Behind this window, nineteen LED dots, each 2 mm across, form the eyes and mouth of a toy robot. The dots should be seen only when lit.

- Depths count back from the face's front plane.
- The opening is a rounded shape 54.4 mm wide and 61.3 mm high, in a wall 1.8 mm thick. The pane is to be flush in front.
- A frame screwed in from behind bears at 3 mm depth on a border round the opening.
- Inside that frame a black mask stands forward to 1.6 mm depth; its edge lies 1.8 mm in from the opening's outline.
- A child may pull outward with 90 N, or press with 50 N.
- It gets scratched, dropped and wiped.
- 100,000 a year.

Smoked polycarbonate hides the dark LEDs, lets lit ones through and does not shatter like acrylic in a drop. It is injection moulded between two polished plates.

The pane is 0.1 mm smaller than the opening all round. A flange 1.2 mm thick reaches 1 mm past the opening behind the wall, and fills the gap to the frame. A 90 N pull then loads more than 180 mm of flange: 90 / (180 × 1.2) = 0.4 MPa in shear, so no glue is needed.

The viewing area is hollowed from behind to 1.5 mm. This leaves 0.1 mm to the mask, so the dots stay sharp, and under a push the pane soon rests on the mask. The hollow starts 1.6 mm inside the outline, just clear of the mask's edge. The gate is at the flange, where its mark is hidden.

The model, in build123d:

```python
"""Face lens. Smoked and unbroken: a dot shows only while its LED is lit."""

from itertools import accumulate
from build123d import *

WALL = 1.8
LENS = [(0, -30.6), (7, -30.6), (12, -30.2), (16.6, -28.7), (21.3, -25.3), (24.7, -20.8), (26.7, -15.4), (27.2, -8), (27, 0), (25.9, 9.4), (23.2, 19.4), (20, 23.9), (15.8, 27.4), (10.8, 29.7), (5.4, 30.6), (0, 30.7)]
LENS_T, LENS_FLANGE, LENS_BACK = 1.5, 1, -3


def spots(half, inset=0.0, like=None):
    """The points of a symmetric outline, moved in by inset, and their distances along it."""
    points, like = ([Vector(*p) for p in h + [(-x, y) for x, y in h[-2:0:-1]]] for h in (half, like or half))
    steps = [0, *accumulate((b - a).length for a, b in zip(like, like[1:] + like[:1]))]
    curve = Edge.make_spline(points, periodic=True, parameters=steps).geom_adaptor()
    ways = [curve.DN(s, 1) for s in steps]
    return [p + Vector(-t.Y(), t.X()).normalized() * inset for p, t in zip(points, ways)], steps


def ring(half, z, inset=0.0, like=None, slope=0.0):
    points, steps = spots(half, inset, like)
    return Wire([Edge.make_spline([p + Vector(0, 0, z + slope * p.Y) for p in points], periodic=True, parameters=steps)])


def plate(half, z0, z1, inset=0.0, taper=0.0):
    """A symmetric outline raised from z0 to z1, where it is smaller by the taper."""
    if taper:
        return Solid.make_loft([ring(half, z0, inset), ring(half, z1, inset + taper)], ruled=True)
    return Solid.extrude(Face(ring(half, z0, inset)), (0, 0, z1 - z0))


with BuildPart() as lens:
    add(plate(LENS, -WALL, 0, 0.1))
    add(plate(LENS, LENS_BACK, -WALL, -LENS_FLANGE))  # flange
    add(plate(LENS, LENS_BACK, -LENS_T, 1.6), mode=Mode.SUBTRACT)

result = lens.part
```
